Two gears of a servo turn freely, one above the other, on a fixed axle. Datum: z from the case's middle plane, mm.

- Lower seat: blind hole in the plastic case, z −6.9 to −4.6, must hold the axle by itself.
- Lower gear: z −4.5 to 7.7, pinion root Ø4.7. At stall it takes 96 N near z 5 and 186 N near z −1.
- Upper gear: z 7.8 to 12.6, pinion root Ø3.5, with 13 and 37 N on its teeth. It must not rest on the lower gear.
- Upper seat: Ø2.02 hole in the cover, from about z 12.7 to 16.2, found blind at assembly.
- Both bores run on the axle with 0.06 play, in grease.
- Quantity: 90,000 a year.

The gears pull the diameter two ways. The lower one brings the large forces, and 3 mm is (3/2)⁴ = 5 times as stiff in bending as 2 mm. Under the upper gear, though, 3 mm would leave only about 0.2 mm of plastic below the tooth roots; 2 mm leaves 0.7 mm.

So the axle is stepped: 3 mm from its foot to z 7.5, then a short cone, then 2 mm up to z 16.1. The upper gear stands on the cone and stays off the gear below.

Turning 90,000 stepped pins would waste steel and time. The thin end is instead extruded from 3 mm class wire in a closed die. The bearing steel is hardened through, then both diameters are ground together, which gives the gears a smooth track.

The foot presses into a hole 0.015 mm smaller. Chamfers of 0.3 mm at both ends lead it into case and cover.

The model, in build123d:

```python
"""Gear axle."""

from build123d import *

LEAD_IN = 0.3
LONG_PIN = (2, 22)
AXLE_FOOT, AXLE_STEP, AXLE_TOP, AXLE_D = -6.9, 7.75, 16.1, 3  # the stepped axle of lower and upper gear


def outline(*corners):
    """A closed outline through corners (u, v) or (u, v, radius)."""
    points = [c[:2] for c in corners]
    if sum(a[0] * b[1] - a[1] * b[0] for a, b in zip(points, points[1:] + points[:1])) < 0:
        points.reverse()
    with BuildSketch() as sketch:
        Polygon(*points, align=None)
        for u, v, radius in [c for c in corners if len(c) == 3]:
            fillet(sketch.vertices().sort_by_distance((u, v, 0))[0], radius)
    return sketch.sketch


def turned(*profile, mode=Mode.ADD):
    """Revolves corners (radius, z) about Z."""
    revolve(Plane.XZ * outline(*profile), Axis.Z, mode=mode)


def axle_profile():
    """Thick where the lower gear brings the large forces; the upper gear stands on its shoulder."""
    thick, thin = AXLE_D / 2, LONG_PIN[0] / 2
    return [(thick - LEAD_IN, AXLE_FOOT), (thick, AXLE_FOOT + LEAD_IN), (thick, AXLE_STEP - 0.25), (thin, AXLE_STEP + 0.15), (thin, AXLE_TOP - LEAD_IN), (thin - LEAD_IN, AXLE_TOP)]


with BuildPart() as axle:
    turned((0, AXLE_FOOT), *axle_profile(), (0, AXLE_TOP))

result = axle.part
```
